- Grips loads on the rear half of a steel lifting plate. With a front mat and a hatch it bears 3,000 kg. One per machine, 120 a year.
- Datum: plate centre; x across, y to the rear.
- Metal edging, 2 mm thick, frames the area: inner edges at x ±492.5 and y 645.5.
- The front mat ends at y −6.
- The hatch reaches x ±232 and y 319, corners about 25 in radius. It swings up, and its surface is 8 mm above the plate.
- Must stay accessible: two round screw fields, 110 in diameter, at (±415, 510); a lifting-eye thread at (0, 532); a label field 156 × 90 at (0, 412); a tag field 76 × 44 at (−194, 446).
- Round 35 mm plugs sit at (±415, 405).
- Oil and dirt from pallets.

Loads should rest on rubber, not on the edging, and meet no step at the hatch. The hatch's surface is 8 mm up, so the mat is 8 mm thick and stands 6 above the edging.

NBR withstands oil from pallets. The mat is laser-cut from sheet, which needs no tool and makes all the openings in one pass. It is glued down.

It fits the edging with 0.5 mm of play. Round the hatch the gap is 8 to 9 mm, so the hatch can swing without rubbing. A 12 mm gap separates it from the front mat.

Openings of 112 mm leave the screw fields free, so the screws can be reached without lifting the mat. The lifting eye gets 70 mm, and the plugs get 0.5 mm all round.

CAD program (CadQuery, mm):

```python
"""Rear mat."""

import cadquery as cq

SEAM = 0.5
MAT_X, MAT_Y, MAT_T, MAT_GAP = 492, 645, 8, 6
HATCH_X = 230
HATCH_Y = 318
HATCH_R = 25
EYE_Y, EYE_D, LABEL, TAG = 532, 70, (0, 412, 156, 90), (194, -446, 76, 44)
JACK_X = 415
JACK_Y = (-365, 510)
HEAD_D = 110
MAT_PLUG_D = 35
MAT_PLUG_Y = -105
SIDES = (-1, 1)


def mirrored(half):
    """A path or outline, completed by its mirror image in x = 0."""
    return half + [(-x, y) for x, y in reversed(half)]


jack_y = JACK_Y[1]
hatch_y = HATCH_Y + 10

half = [(HATCH_X + 10, hatch_y), (HATCH_X + 10, MAT_GAP), (MAT_X, MAT_GAP), (MAT_X, MAT_Y)]
part = (
    cq.Workplane("XY")
    .polyline(mirrored(half))
    .close()
    .extrude(MAT_T)
    .edges("|Z")
    .filter(lambda e: abs(e.Center().y - hatch_y) < 1)
    .fillet(HATCH_R)
)

holes = (
    cq.Workplane("XY")
    .pushPoints([(s * JACK_X, jack_y) for s in SIDES])
    .circle(HEAD_D / 2 + 1)
    .pushPoints([(s * JACK_X, jack_y + MAT_PLUG_Y) for s in SIDES])
    .circle(MAT_PLUG_D / 2 + SEAM)
    .pushPoints([(0, EYE_Y)])
    .circle(EYE_D / 2)
    .extrude(MAT_T)
)
part = part.cut(holes)

for x, y, w, h in (LABEL, TAG):
    window = (
        cq.Workplane("XY")
        .center(-x, abs(y))
        .rect(w, h)
        .extrude(MAT_T)
        .edges("|Z")
        .fillet(3)
    )
    part = part.cut(window)

result = part
```
